Two switch levers side by side must move as one, and the user needs something to push. This part joins them at their tips.

Distances are from the levers' common axis, outward along the lever.

- Levers 27 mm apart, centre to centre; the product is 54 mm wide.
- Each lever is 9.6 wide and 4 thick out to 9.5 mm. From there a tongue 8 wide and 1.8 thick reaches 12.2 mm.
- Each tongue has a 1.4 mm cross hole at 10.7 mm for fastening.
- Fixed cheeks flank each lever, 18.6 mm apart, and reach about 9 mm from the axis.
- Behind the bar, the housing's flat front lies 3.5 mm out from the axis, and between the cheeks a round hood reaches 8.1 mm. The levers swing 43° down and 47° up from straight out, and need room for up to 13° more downward, where the latch resets.
- Thumb push of 60 N across the lever, anywhere along the bar.
- The bar may reach 20 mm from the axis.
- Indoors, near live equipment: insulating and flame retardant.
- 100,000 a year, fitted last and never removed.

A 60 N push at one end is the worst case, because the bar overhangs the lever by 13.5 mm. That is 810 N mm at the socket, where the hollow section has a modulus of about 10 mm³: roughly 80 MPa. Glass-filled PA6 carries this and insulates. It must be a UL 94 V-0 grade, since plain glass-filled PA6 is not flame retardant.

The bar is 54 long, 4.4 thick and 4 deep, from 9.5 to 13.5 mm off the axis, so it passes in front of the cheeks. With the levers 56° down, its lower back edge is 9.5 cos 56° − 2.2 sin 56° = 3.5 mm out and just meets the housing's front, so the bar can be no thicker. Two sockets, 9 × 1.9, take the tongues and leave a 1.2 mm front wall. Short wings reach 0.8 mm back on both sides of each lever and steady it sideways.

Screws would need room that a 4.4 mm bar lacks. Instead, plastic from the underside is heat staked 0.6 mm into each lever's hole. The bar is moulded in one pull, parted at its back edge, where the sockets open. Its front edges are chamfered 0.6 mm for the thumb.

CAD program (CadQuery, mm):

```python
"""Tie bar."""

import cadquery as cq

POLE = 27
DRAFT = 0.6
HALF = POLE / 2
CHEEK = 4.2
DRUM_W = 9.6
BAR_IN, BAR_OUT, BAR_T, GROOVE, GROOVE_END, TONGUE_W = 9.5, 13.5, 4.4, 1.8, 12.3, 8
STAKE_D, STAKE_Y, STAKE = 1.4, -10.7, 0.6  # the tie bar is staked into each lever from below

staked = True

bar = (
    cq.Workplane("XZ", origin=(0, -BAR_IN, 0))
    .rect(2 * POLE, BAR_T)
    .extrude(BAR_OUT - BAR_IN, taper=DRAFT)
    .faces("<Y")
    .edges()
    .chamfer(0.6)
)

# wings on both sides of each lever
wing_in, wing_out = (DRUM_W + 0.1) / 2, HALF - CHEEK - 0.5
wing_x, wing_z = (wing_in + wing_out) / 2, (BAR_T / 2 - 1.4) / 2
wings = (
    cq.Workplane("XZ", origin=(0, -BAR_IN, 0))
    .pushPoints([(x + side * wing_x, wing_z) for x in (-HALF, HALF) for side in (-1, 1)])
    .rect(wing_out - wing_in, BAR_T / 2 + 1.4)
    .extrude(-0.8)
)
bar = bar.union(wings)

# a socket for each lever
sockets = (
    cq.Workplane("XZ", origin=(0, -GROOVE_END, 0))
    .pushPoints([(-HALF, 0), (HALF, 0)])
    .rect(TONGUE_W + 1, GROOVE + 0.1)
    .extrude(-GROOVE_END)
    .edges("|Y")
    .fillet(0.4)
)
# recessed ends
ends = (
    cq.Workplane("XZ", origin=(0, -GROOVE_END, 0))
    .pushPoints([(-POLE, 0), (POLE, 0)])
    .rect(4, GROOVE)
    .extrude(-GROOVE_END)
)
bar = bar.cut(sockets).cut(ends)

if staked:
    stakes = (
        cq.Workplane("XY")
        .pushPoints([(-HALF, STAKE_Y), (HALF, STAKE_Y)])
        .circle(STAKE_D / 2)
        .extrude(STAKE)
    )
    bar = bar.cut(stakes.translate((0, 0, -BAR_T / 2)))
    bar = bar.union(stakes.translate((0, 0, -(GROOVE + 0.1) / 2)))

result = bar
```
